A wheel nut must not squeeze the balls of the wheel's two bearings. Design what stands between the inner rings.

The bearings are 8 × 16 × 5 mm with 1.1 mm flanges, and inner rings 10.6 mm across. They are pressed into a nylon barrel from both ends, flanges outside. The barrel is 16 mm long with a 15.92 mm bore. A steel axle of 7.98 mm passes through everything. Its tip is an M6 thread, behind which the full diameter begins with a 0.3 mm chamfer, and it goes in last, so your part must not drop out of line while the barrel is still empty.

The nut is tightened to 1.5 Nm, which pulls about 1.25 kN through the inner rings. Everything turns together at up to 109 rpm. The robot has four wheels, and one robot is built a year.

With both flanges seated, the outer rings would stand 16 − 2 × 3.9 = 8.2 mm apart. The spacer is 8.3 mm long, so the inner rings meet it before the nut can load the balls. The second bearing is pressed in with a flat tool across both its rings, the first one backed likewise, and only until the spacer stops it: its flange stays 0.1 mm off the barrel. Forced home, it would load the balls through the spacer.

Its ends are 10.4 mm across, smaller than the inner rings, and so touch nothing that stands still. The bore is 8.1 mm, free on the axle. Where it meets the rings' chamfered faces it carries 1,250 N on about 30 mm², or 42 MPa, well within 6061-T6.

A rim 15.5 mm across and 2 mm wide keeps it within 0.21 mm of the barrel's centre, so the 6 mm tip of the axle finds the bore. So does the step behind the tip: its chamfer begins 3.69 mm from the axis, the bore's edge lies at 3.84 mm or more, and the chamfer lifts the spacer onto the axle. With a 15 mm rim the spacer could lie 0.46 mm low, its edge at 3.59 mm, and the axle would catch by 0.1 mm. Once on the axle, the spacer is at most 0.06 mm off centre, and the rim turns at least 0.15 mm clear of the barrel.

It is turned from bar. Two sizes matter: the length, for which both ends are faced, and the rim's diameter.

CAD program (FreeCAD, mm):

```python
"""Bearing spacer. It keeps the wheel nut's pull off the balls; its rim centres it in the barrel until the axle comes"""

import FreeCAD as App
import Part
from FreeCAD import Vector

RIM_FACE_Y = 175
HUB_SEAT = 25
AXLE_D = 8
COLLAR_D = 10.4
HUB_FLOAT = 0.1  # the spacer between the inner rings holds the flanges so much further apart than the faced barrel is long
BARREL_Y = 125
BARREL_L = 16
WHEEL_BEARING_WIDTH = 5
WHEEL_BEARING_FLANGE_T = 1.1
JOURNAL_Y = BARREL_Y - WHEEL_BEARING_FLANGE_T
HEX_Y = (BARREL_Y + BARREL_L + WHEEL_BEARING_FLANGE_T + HUB_FLOAT, RIM_FACE_Y - HUB_SEAT)

RING_SPACER_L = HEX_Y[0] - JOURNAL_Y - 2 * WHEEL_BEARING_WIDTH
RING_SPACER_BORE = AXLE_D + 0.1
RING_SPACER_RIM = (15.5, 3, 5)  # the rim holds the bore's edge where the chamfer of the axle's step can lift it

rim_d, rim_z0, rim_z1 = RING_SPACER_RIM
collar = Part.makeCylinder(COLLAR_D / 2, RING_SPACER_L)
rim = Part.makeCylinder(rim_d / 2, rim_z1 - rim_z0, Vector(0, 0, rim_z0))
bore = Part.makeCylinder(RING_SPACER_BORE / 2, RING_SPACER_L + 2, Vector(0, 0, -1))
sleeve = collar.fuse(rim).cut(bore).removeSplitter()

result = sleeve
Part.show(result)
```
